How do we fix a rotary brush to its gearmotor? The brush has a soft plastic core, 30 in diameter. The motor shaft is 10 in diameter with a flat 0.5 deep, and it reaches 18 into the core's rear end, with the flat along that whole length.

Please design the insert between the two. The core can be bored from the rear to suit you, but its first bristle holes start 25 from the end. You may also have one hole through its side. The motor gives 1.5 N m, 3 at peak, and the brush snags often. Customers swap worn brushes with a hex key. Dust and damp. 150 a year.

A set screw threaded into soft plastic would strip, so the thread goes into a metal bush: stainless bar, turned, 20 long, which stays 5 short of the bristle holes. It is 20.1 across for a press fit in a 20 bore and leaves 5 mm of core wall round it.

An M5 thread goes in from the side, 12 from the rear end, so its screw lands fully on the shaft's flat. The bush wall is 5 mm, one screw diameter of thread.

At 3 N m the joint between bush and core carries 3 / 0.01 = 300 N. I don't trust the press alone in soft plastic, so the screw is long enough to stand out into the core's side hole and pin the two together. Loosen it with a hex key and the brush comes off.

The model, in build123d:

```python
"""Brush hub."""

from build123d import *

LEAD_IN = 0.5
MOTOR_SHAFT_D = 10
HUB_D, HUB_L, HUB_SCREW, HUB_PRESS = 20, 20, 12, 0.1
Y = Vector(0, 1, 0)
UP = (Align.CENTER, Align.CENTER, Align.MIN)


def outline(*corners):
    """A face through corners (x, y) or (x, y, radius)."""
    if sum(a[0] * b[1] - b[0] * a[1] for a, b in zip(corners, corners[1:] + corners[:1])) < 0:
        corners = corners[::-1]
    with BuildSketch() as face:
        Polygon(*[c[:2] for c in corners], align=None)
        for x, y, radius in [c for c in corners if len(c) == 3]:
            fillet(face.vertices().sort_by_distance((x, y, 0))[0], radius)
    return face.sketch


def bore(at, along, d, depth):
    with Locations(Plane(at, z_dir=along)):
        Cylinder(d / 2, depth, align=UP, mode=Mode.SUBTRACT)


def turned(*profile):
    """Revolves corners (radius, z) about z."""
    revolve(Plane.XZ * outline(*profile), Axis.Z)


def rod(d, z0, z1, lead=LEAD_IN):
    turned((0, z0), (d / 2 - lead, z0), (d / 2, z0 + lead), (d / 2, z1 - lead), (d / 2 - lead, z1), (0, z1))


with BuildPart() as hub:
    rod(HUB_D + HUB_PRESS, 0, HUB_L)
    Hole(MOTOR_SHAFT_D / 2)
    bore((0, 0, HUB_SCREW), Y, 5, HUB_D)

result = hub.part
```
